- Right-hand wall of a benchtop robot's base, 496 mm long and 110 mm high. It joins deck, bottom plate and bridge.
- Datum: outer face, front end, underside. "In" is measured from the outer face.
- Deck: 10 mm thick, top flush at 110, edge 28.2 in; M4 threads in its underside 35 in, at 28, 138, 248, 358 and 468 from the front.
- Bottom plate: 6 mm thick, flush below, edge 12.2 in; M4 holes 20 in, at the same five stations.
- Bridge upright on the outer face, 365 to 477 from the front: M6 holes at 383, 421 and 459, at heights 20 and 100. Two 6 mm dowels at 383 and 459, height 7, set it square.
- Rear panel: M4 holes 22 in, at heights 34 and 86.
- Load: half of 125 N sideways, 410 above the underside.
- Must be earthed through the deck's screws. 300 a year.

Deck and bottom plate bear along the full length, so I draw their seats into one extruded 6063 section, 28 mm wide without the ledge and with mostly 3 mm walls, and saw it off. A ledge 14 × 6 mm carries the deck with its top flush, and a rebate takes the bottom plate.

Two T-slots at heights 20 and 100 take M6 nuts, so the upright needs no threads in a thin wall. The sideways load pulls 62.5 × 390/80 = 305 N on the three upper screws, about 100 N each, which the 3 mm lips take easily.

Slots can't locate, so the dowels do. Below the lower slot I leave the section solid, 12 mm deep, and press them 7 mm into reamed holes there. Two round bosses in the hollow run out at the rear as screw ports and are tapped M4, 11 mm deep. Holes are drilled, reamed and tapped in a jig. The seats under the deck's screws stay free of anodising, for earth.

The part in build123d (millimetres):

```python
"""Right side. The origin is the brief's datum, with x outward, y to the rear and z up.

Constants named X, Y or Z, and SIDE_LINES, are places in the whole robot, where outer face, front end and underside lie at 228, 66 and 20.
"""

import math
from build123d import *

UP = (0, 0, 1)
LEFT = (-1, 0, 0)
FRONT = (0, -1, 0)
PITCH = {3: 0.5, 4: 0.7, 5: 0.8, 6: 1, 10: 0.75}  # by thread size; only M4 is used here
CLEARANCE = {3: 3.4, 4: 4.5, 5: 5.5, 6: 6.6}
DRILL_POINT = 140
LEAD_IN = 0.5
FIT = 0.02  # a pressed dowel's hole is this much under
DOWEL_IN = 7
HALF, FLOOR_Z, DECK_Z = 228, 20, 130
SIDE_Y, REAR_Y = 66, 562
SIDE_W, SIDE_WALL, SIDE_H = 28, 3, DECK_Z - FLOOR_Z
SLOT_ZS = (40, 120)  # T-slots, 6 mm series
SLOT_MOUTH, SLOT_LIP, SLOT_W, SLOT_DEEP = 6.2, 3, 11.5, 9.2
SIDE_LINES = (70, 90)
LINE_W, LINE_DEEP = 2, 1  # the shallow lines along the outer face
TOP_GROOVE = (11, 17, 4)  # from and to, inward from the outer face; depth
LEDGE_W, LEDGE_T, REBATE = 14, 6, 12
SIDE_PORT_X, SIDE_PORT_ZS, PORT_BOSS = 206, (54, 106), 4.5
DECK_T = 10
FLOOR_T = 6
DECK_SCREW_X, FLOOR_SCREW_X, BASE_SCREW_YS = 193, 208, (94, 204, 314, 424, 534)
POST_SCREW_YS = (449, 487, 525)
POST_DOWEL = 6
POST_DOWEL_Z = 27


def facing(points, way, frame=Location()):
    """Places at the points, with -z along the way that a drill or a screw goes in."""
    frame = frame.location if isinstance(frame, Plane) else frame
    return [frame * Plane(p, z_dir=-Vector(way)).location for p in points]


def hole(points, way, *steps):
    """Cuts a round hole at each point; steps are (diameter, depth) along its wall."""
    wall = [(d / 2, 0, -deep) for d, deep in steps]
    floor = [(0, 0, wall[-1][2])] if steps[-1][0] else []
    tool = Solid.revolve(Face(Wire.make_polygon([(0, 0, 0), *wall, *floor])), 360, Axis.Z)
    with Locations(*facing(points, way)):
        add(tool, mode=Mode.SUBTRACT)


def drilled(points, way, d, deep):
    hole(points, way, (d, 0), (d, deep))


def point_of(d):
    return d / 2 / math.tan(math.radians(DRILL_POINT / 2))


def under_size(d):
    """The drill that goes before a reamer."""
    return round(d - 0.2, 1)


def dowel_hole(points, way, d, pin):
    """A blind reamed hole for that much of a dowel: the drill runs a little further and leaves its point."""
    under, deep, end = under_size(d), pin + LEAD_IN, pin + 2 * LEAD_IN
    hole(points, way, (d + 2 * LEAD_IN, 0), (d, LEAD_IN), (d, deep), (under, deep), (under, end), (0, end + point_of(under)))


def patch(xs, ys, radius=0, mode=Mode.ADD):
    """A rectangle between two pairs of coordinates, in a sketch."""
    with Locations((sum(xs) / 2, sum(ys) / 2)):
        size = abs(xs[1] - xs[0]), abs(ys[1] - ys[0])
        RectangleRounded(*size, radius, mode=mode) if radius else Rectangle(*size, mode=mode)


def outline(*corners, mode=Mode.ADD):
    """A polygon in a sketch; a corner (x, y, r) is rounded."""
    face = Face(Wire.make_polygon([c[:2] for c in corners]))
    for x, y, r in (c for c in corners if len(c) > 2):
        face = face.fillet_2d(r, [face.vertices().sort_by_distance((x, y, 0))[0]])
    add(face if face.normal_at().Z > 0 else -face, mode=mode)


def side_section():
    """x outward from the outer face, y up from the underside."""
    inner, low, high = SIDE_WALL - SIDE_W, FLOOR_T + LEDGE_T, SIDE_H - TOP_GROOVE[2] - SIDE_WALL
    behind, ledge = -SLOT_DEEP - SIDE_WALL, SIDE_H - DECK_T
    room = SLOT_ZS[0] - FLOOR_Z + SLOT_W / 2 + SIDE_WALL, SLOT_ZS[1] - FLOOR_Z - SLOT_W / 2 - SIDE_WALL
    with BuildSketch() as section:
        outline((0, 0, 1), (0, SIDE_H, 1), (-SIDE_W, SIDE_H), (-SIDE_W, ledge), (-SIDE_W - LEDGE_W, ledge, 1), (-SIDE_W - LEDGE_W, ledge - LEDGE_T, 1),
                (-SIDE_W, ledge - LEDGE_T, 1), (-SIDE_W, FLOOR_T, 1), (-REBATE, FLOOR_T), (-REBATE, 0))
        outline((inner, low, 1), (behind, low, 1), (behind, room[0], 2), (-SIDE_WALL, room[0], 1), (-SIDE_WALL, room[1], 1), (behind, room[1], 2),
                (behind, high, 1), (inner, high, 1), mode=Mode.SUBTRACT)
        for z in SLOT_ZS:
            patch((-SLOT_LIP, 0), (z - FLOOR_Z - SLOT_MOUTH / 2, z - FLOOR_Z + SLOT_MOUTH / 2), mode=Mode.SUBTRACT)
            patch((-SLOT_DEEP, -SLOT_LIP), (z - FLOOR_Z - SLOT_W / 2, z - FLOOR_Z + SLOT_W / 2), 0.4, Mode.SUBTRACT)
        patch((-TOP_GROOVE[1], -TOP_GROOVE[0]), (SIDE_H - TOP_GROOVE[2], SIDE_H + 1), 0.5, Mode.SUBTRACT)
        with Locations(*[(0, z - FLOOR_Z) for z in SIDE_LINES]):
            Rectangle(2 * LINE_DEEP, LINE_W, mode=Mode.SUBTRACT)
        with Locations(*[(SIDE_PORT_X - HALF, z - FLOOR_Z) for z in SIDE_PORT_ZS]):
            Circle(PORT_BOSS)
            Circle((4 - PITCH[4]) / 2, mode=Mode.SUBTRACT)
    return section.sketch


SIDE_SCREWS = [(DECK_SCREW_X - HALF, y - SIDE_Y, SIDE_H - DECK_T - LEDGE_T) for y in BASE_SCREW_YS]
POST_DOWELS = [(y, POST_DOWEL_Z) for y in POST_SCREW_YS[::2]]

with BuildPart() as side:
    with BuildSketch(Plane.XZ):
        add(side_section())
    extrude(amount=SIDE_Y - REAR_Y)
    drilled(SIDE_SCREWS, UP, CLEARANCE[4], LEDGE_T)
    drilled([(FLOOR_SCREW_X - HALF, y - SIDE_Y, FLOOR_T) for y in BASE_SCREW_YS], UP, 4, LEDGE_T)
    drilled([(SIDE_PORT_X - HALF, REAR_Y - SIDE_Y, z - FLOOR_Z) for z in SIDE_PORT_ZS], FRONT, 4, 11)
    dowel_hole([(0, y - SIDE_Y, z - FLOOR_Z) for y, z in POST_DOWELS], LEFT, POST_DOWEL - FIT, DOWEL_IN)

result = side.part
```
